A flat steel panel, 340 × 168 mm with 5 mm corners, covers an opening of 300 × 132 mm in a milled face on a robot's cast foot, and the joint between them must keep out dust and splashing water. From the panel's middle, six M5 screws pull the two together at x = 0 and ±161 mm, y = ±75 mm. The joint sees 5 to 45 °C and traces of oil, is opened now and then for service, and is needed 1,000 times a year.

Both faces are flat and the screws are up to 161 mm apart, so the seal has to be soft enough to close between them. A 1 mm NBR sheet does that, squeezed by about a fifth, and it stands the oil.

The outside matches the panel, 340 × 168 mm, so nothing hangs over and the edges line up by eye. The window is 304 × 136 mm with 10 mm corners. It stands back 2 mm from the opening on every side, so the squeezed rubber does not bulge into it.

That leaves strips 18 and 16 mm wide. The 5.5 mm screw holes keep at least 4.2 mm of rubber toward the window and 6.2 mm toward the outside. The shape is all outline, so one steel-rule die cuts outside, window and holes in a stroke.

The model, in FreeCAD:

```python
"""Panel gasket."""

import FreeCAD as App
import Part
from FreeCAD import Vector

GASKET_T = 1
PANEL_W = 340
PANEL_H = 168


def rounded_slab(w, h, r):
    """A sheet centred on the origin, with its four corners rounded."""
    slab = Part.makeBox(w, h, GASKET_T, Vector(-w / 2, -h / 2, 0))
    corners = [e for e in slab.Edges if e.BoundBox.ZLength > GASKET_T / 2]
    return slab.makeFillet(r, corners)


PANEL_SCREWS = [(x * (PANEL_W / 2 - 9), y * (PANEL_H / 2 - 9)) for x in (-1, 0, 1) for y in (-1, 1)]
hole = 5.5

outside = rounded_slab(PANEL_W, PANEL_H, 5)
window = rounded_slab(PANEL_W - 36, PANEL_H - 32, 10)
screws = [Part.makeCylinder(hole / 2, GASKET_T, Vector(x, y, 0)) for x, y in PANEL_SCREWS]

sheet = outside.cut(window)
for screw in screws:
    sheet = sheet.cut(screw)

result = sheet
Part.show(result)
```
